Each wheel of a 130 kg skid-steered robot turns on its own short axle, driven from the inner end by a gearbox. Distances run outward from the inner bearing's inner face.

- Two ball bearings, 25 mm bore and 15 mm wide, at 0 to 15 and 39 to 54 mm. A spacer of 32 mm outside diameter lies between them, and a 3 mm shim follows.
- Wheel hub: 25 mm bore with an 8 mm keyway, from 57 to 88 mm. It must be drawn tight against the bearing stack by a 6 mm washer and an M16 lock nut 19.6 mm high.
- Gearbox: hollow shaft with a 20 mm bore and a 6 mm keyway, from -42 to -7 mm. It must carry torque only.
- Torque: 73.6 N m peak, in both directions.
- Wheel load: 389 N upward at 100 mm, with 428 N sideways at the tyre's foot, 241.5 mm below the axis.
- Twenty a year, outdoors, behind a seal.

Round seats in a row make this a lathe part, in C45 bar, with the keyways milled afterwards.

A 32 mm collar from -5 to 0 stops the inner bearing. The M16 nut pulls hub, shim, bearings and spacer against it. The hub's seat ends at 86 mm, 2 mm inside the hub's face, so the nut clamps the hub and not the axle's shoulder.

The bearing seat is 25.008 mm, a light press. The hub seat and the 20 mm stub are 0.03 mm under size and slide.

In bending the weakest section is at the hub's keyway, which starts at 62 mm. The moment there is at most 428 × 0.2415 + 389 × 0.038 = 118 N m, or about 94 MPa. The stub sees torque only. With its keyway taken off, 73.6 N m gives about 52 MPa in shear. Both are low for C45.

Both keyways lie on the same side, so one clamping cuts both.

The part in CadQuery (millimetres):

```python
"""Axle."""

import cadquery as cq

BEARING_BORE = 25
BEARING_W = 15
SPACER_D = 32
SPACER_L = 24
STACK_END = 2 * BEARING_W + SPACER_L
STUB_D, STUB_END, COLLAR_L = 20, -40, 5
SEAT_OVER = 0.008
SLIP = 0.03
AXLE_SHOULDER, AXLE_END, AXLE_THREAD, THREAD_RELIEF = 86, 117, 16, (13, 4)
HUB_KEY, HUB_KEY_AT, HUB_KEYWAY = (8, 7, 20), 72, (4, 3.3)  # DIN 6885: depth in shaft, in hub
STUB_KEY, STUB_KEY_AT, STUB_KEYWAY = (6, 6, 25), -23.5, (3.5, 2.8)
LEAD_IN = 0.5


def turned(*profile):
    """Revolves a profile of (radius, z) about z."""
    return cq.Workplane("XZ").polyline(profile).close().revolve(360, (0, 0), (0, 1))


STUB_R, SEAT_R, HUB_SEAT_R = (STUB_D - SLIP) / 2, (BEARING_BORE + SEAT_OVER) / 2, (BEARING_BORE - SLIP) / 2
AXLE_INNER = [(STUB_R - 1, STUB_END), (STUB_R, STUB_END + 1), (STUB_R, -COLLAR_L), (SPACER_D / 2 - LEAD_IN, -COLLAR_L), (SPACER_D / 2, LEAD_IN - COLLAR_L)]
AXLE_OUTER = [(SPACER_D / 2, 0), (SEAT_R, 0), (SEAT_R, STACK_END), (HUB_SEAT_R, STACK_END + 1), (HUB_SEAT_R, AXLE_SHOULDER - 1), (HUB_SEAT_R - 1, AXLE_SHOULDER)]
AXLE_NOSE = [(THREAD_RELIEF[0] / 2, AXLE_SHOULDER), (THREAD_RELIEF[0] / 2, AXLE_SHOULDER + THREAD_RELIEF[1]), (AXLE_THREAD / 2, AXLE_SHOULDER + THREAD_RELIEF[1]), (AXLE_THREAD / 2, AXLE_END - 1.5), (AXLE_THREAD / 2 - 1.5, AXLE_END)]
AXLE_KEYWAYS = [(STUB_KEY, STUB_KEY_AT, STUB_D / 2 - STUB_KEYWAY[0]), (HUB_KEY, HUB_KEY_AT, BEARING_BORE / 2 - HUB_KEYWAY[0])]

axle = turned((0, STUB_END), *AXLE_INNER, *AXLE_OUTER, *AXLE_NOSE, (0, AXLE_END))
for (width, high, length), at, floor in AXLE_KEYWAYS:
    keyway = cq.Workplane("YZ", origin=(floor, 0, at)).slot2D(length, width, 90).extrude(high)
    axle = axle.cut(keyway)

result = axle
```
